Each rear wheel of a petrol buggy needs a stub axle that takes drive from a swinging half shaft; that makes 1,200 a year. Distances count outward from the inner bearing's inboard face. Two 12 x 24 x 6 bearings sit at 0 to 6 and 13 to 19 mm. A wheel hub with a 12 mm bore follows from 19 to 35 mm, driven by a 4 mm cross pin at 26 mm, then the wheel's 4 mm web and an M12 nut. Inboard, the half shaft ends in a 15.8 mm ball with a 4 mm pin, 22 mm long, through it. The ball's centre moves between 15 and 22 mm inboard of the datum as the wheel rises, and a spring 10 mm across must press on it. A rubber boot closes the joint. One wheel may take 23.5 N m, and a landing puts 1 kN on the tyre, 34 mm out.

I make axle and drive cup in one piece, so no joint has to carry the torque between them. It is turned from 42CrMo4. The cup has a 16 mm bore for the ball and a 22 mm outside, and a 4.3 mm slot right across it takes the pin. The slot runs 3 mm past the pin's outermost position. The pin rubs there, so the cup is hardened. A shallow 10.5 mm recess in its floor centres the spring.

The bearing journal is ground 0.008 mm over 12 mm, so the inner rings press on. Beyond it the shaft drops to 11.97 mm, and the hub slides on. The landing acts 18 mm outside the outer bearing's middle: 18 N m, or 106 MPa in bending. At the cross pin's hole the drive torque gives about 100 MPa of shear. An undercut of 9.4 mm ends the M12 thread cleanly within the wheel's web.

The model, in CadQuery:

```python
"""Rear axle. It lies along z, which counts outward from the car's middle; the inner bearing's inboard face, the brief's datum, is at z = 166."""

import cadquery as cq

HUB_FACE = 201  # z of the hub's face that the wheel bears on
WHEEL_BEARINGS = (166, 179)  # z where each starts
LEAD_IN = 0.3
GRIP = 0.008

BOSS_END = WHEEL_BEARINGS[1] + 6
HUB_WEB = 4
HUB_PIN_Z, AXLE_END, AXLE_D = BOSS_END + 7, HUB_FACE + HUB_WEB + 12, 12
GRIP_R, SLIDE_R, GROOVE_R = (AXLE_D + GRIP) / 2, (AXLE_D - 0.03) / 2, 9.4 / 2
CUP_D, CUP_BORE, DRIVE_PIN, DRIVE_SLOT = 22, 16, 4, 4.3
SHOULDER_R = 15.5 / 2
OUTER_MOUTH = 137
OUTER_SLOT_END = 156
OUTER_FLOOR = 162
CUP_SPRING, CUP_SPRING_SEAT = (10.3, 16, 3, 0.8, 10), OUTER_FLOOR + 1  # fitted and free length, active coils, wire, outside

# A turned profile (radius, z) with a lead-in chamfer on each square outside corner
REAR_AXLE = [
    (0, OUTER_FLOOR),
    # The inside of the drive cup, from the edge of its floor
    (CUP_BORE / 2, OUTER_FLOOR),
    (CUP_BORE / 2, OUTER_MOUTH + 2),
    (CUP_BORE / 2 + 1.5, OUTER_MOUTH),
    # The outside of the cup
    (CUP_D / 2 - LEAD_IN, OUTER_MOUTH),
    (CUP_D / 2, OUTER_MOUTH + LEAD_IN),
    (CUP_D / 2, WHEEL_BEARINGS[0] - 1 - LEAD_IN),
    (CUP_D / 2 - LEAD_IN, WHEEL_BEARINGS[0] - 1),
    # The bearing shoulder
    (SHOULDER_R, WHEEL_BEARINGS[0] - 1),
    (SHOULDER_R, WHEEL_BEARINGS[0] - LEAD_IN),
    (SHOULDER_R - LEAD_IN, WHEEL_BEARINGS[0]),
    # The bearing and hub seats
    (GRIP_R, WHEEL_BEARINGS[0]),
    (GRIP_R, BOSS_END - 0.3),
    (SLIDE_R, BOSS_END - 0.3),
    (SLIDE_R, HUB_FACE - LEAD_IN),
    (SLIDE_R - LEAD_IN, HUB_FACE),
    # The groove and the outer end
    (GROOVE_R, HUB_FACE),
    (GROOVE_R, HUB_FACE + 3),
    (AXLE_D / 2 - LEAD_IN, HUB_FACE + 3),
    (AXLE_D / 2, HUB_FACE + 3 + LEAD_IN),
    (AXLE_D / 2, AXLE_END - LEAD_IN),
    (AXLE_D / 2 - LEAD_IN, AXLE_END),
    (0, AXLE_END),
]

axle = cq.Workplane("XZ").polyline(REAR_AXLE).close().revolve(360, (0, 0, 0), (0, 1, 0))

drive_slot = (
    cq.Workplane("XY", origin=(0, 0, OUTER_MOUTH))
    .rect(2 * CUP_D, DRIVE_SLOT)
    .extrude(OUTER_SLOT_END - OUTER_MOUTH)
)
spring_seat = (
    cq.Workplane("XY", origin=(0, 0, OUTER_FLOOR))
    .circle((CUP_SPRING[4] + 0.5) / 2)
    .extrude(CUP_SPRING_SEAT - OUTER_FLOOR)
)
hub_pin_hole = cq.Workplane("YZ", origin=(-7, 0, HUB_PIN_Z)).circle(DRIVE_PIN / 2).extrude(14)

result = axle.cut(drive_slot).cut(spring_seat).cut(hub_pin_hole)
```
